- Covers the head of a wheel's axle pin on a pool robot, and keeps grit and fingers off it.
- Datum: the flat end of the wheel's hub, about 21 mm across.
- The hub has a 16 mm bore, 7.5 mm deep. In it, 4.6 mm below the datum, are two opposite ledges in windows 6 mm wide that reach out to a radius of 9.1 mm.
- The pin's head is 13 mm across, and its top lies 5.2 mm below the datum. The pin stands still while wheel and cap turn.
- Room outward: 3.5 mm.
- Pushed on by hand; must come off with a flat blade when a wheel is changed.
- No load but knocks. Chlorinated water and sun.
- 120,000 a year.

Two ledges are there to be hooked, so this is a snap-on cap in PP, which stands repeated bending.

The face is 21 mm across, to match the hub, and stands 2.2 mm proud at its middle with a rounded edge. A shallow ring under it, 15.8 mm across, centres it in the bore, so the hooks don't have to.

The two hooks are 5 mm wide and about 1 mm thick. Their barbs reach a radius of 8.5 mm, so they bend in by 0.5 mm on the way down. Over some 5 mm of length that strains the root by 1.5 × 1 × 0.5 / 5² = 3%, which PP takes. The upper side of each barb slopes too, and falls 0.6 mm in 0.6 mm, which is 45°. PP on PP has a friction of 0.3 or more, enough to hold at 17° and beyond, so with a fall of only 0.2 mm, or 18°, the hooks could jam when the cap is prised. The face lies flat on the hub and would give the blade no way in, so it has a notch under its edge, over one hook: 5 mm wide, 1 mm high and 1.5 mm deep, which ends short of the bore and so lets no grit in. A twist of the blade there lifts the cap. The ring is cut away beside the hooks to leave them free. At rest their tips stand 0.9 mm clear of the still pin head. They need that while the hooks bend: the tips, 0.9 mm beyond the barbs' edge, swing in by 0.5 + 0.9 × 1.5 × 0.5 / 5 = 0.64 mm, and the wheel's play on the pin can take another 0.2 mm. So the inner face of each hook leans out below the ledge, to a radius of 7.4 mm at the tip; at 7.1 mm the gap would be only 0.6 mm, and the tips would strike the head.

The part in build123d (millimetres):

```python
"""Hub cap. A rim centres it; two hooks with sloping barbs hold it, and a notch lets in the blade that prises it off."""

import math
from build123d import *

DRAFT = 1
CAP_D, CAP_Z = 21, 24.5
CAP_SEAT_D, HOOK_WIDTH, HOOK_BARB, HOOK_Z = 16, 5, 0.5, 19.9


def tan(degrees):
    return math.tan(math.radians(degrees))


def oblong(length, width, r, z, at=(0, 0)):
    wire = Wire.make_rect(length, width)
    return Pos(*at, z) * (wire.fillet_2d(r, wire.vertices()) if r > 0 else wire)


def pad(length, width, r, z0, z1, at=(0, 0), draft=DRAFT):
    """A rib, pad or pocket with corners of radius r: full size at z0, narrowing toward z1."""
    lean = abs(z1 - z0) * tan(draft)
    return Solid.make_loft([oblong(length, width, r, z0, at), oblong(length - 2 * lean, width - 2 * lean, r and r - lean, z1, at)], ruled=True)


def turned(points):
    """A polygon of (radius, height), revolved about Z."""
    return Solid.revolve(Plane.XZ * Face(Wire.make_polygon(points)), 360, Axis.Z)


seat, ledge = CAP_SEAT_D / 2 - 0.1, HOOK_Z - CAP_Z
barb = CAP_SEAT_D / 2 + HOOK_BARB
with BuildPart() as cap:
    with BuildSketch(Plane.XZ) as section:
        Polygon((0, 0.2), (seat - 1.1, 0), (seat - 1, -1.8), (seat - 0.1, -1.8), (seat, 0), (CAP_D / 2, 0), (CAP_D / 2, 1.8), (0, 2.2), align=None)
        fillet([v for v in section.vertices() if v.X > seat + 1 and v.Y > 1], 1.2)
    revolve(axis=Axis.Z)
    add(pad(2 * seat + 2, HOOK_WIDTH + 2, 0, 0, -3, draft=-DRAFT), mode=Mode.SUBTRACT)
    # Notch for the blade, over one hook and clear of the hub's bore
    add(pad(3, 5, 0, -0.1, 1, (CAP_D / 2, 0)), mode=Mode.SUBTRACT)
    # The barb's upper side slopes at 45 degrees to let go; the tip leans out, to clear the pin's head while the hook bends
    hook = [(seat - 1, 0.2), (seat - 0.8, ledge), (seat - 0.5, ledge - 1.5), (seat - 0.1, ledge - 1.5), (barb, ledge - 0.6), (seat, ledge), (seat, 0.2)]
    add(turned(hook) & pad(30, HOOK_WIDTH, 0, 0.2, ledge - 2))

result = cap.part
```
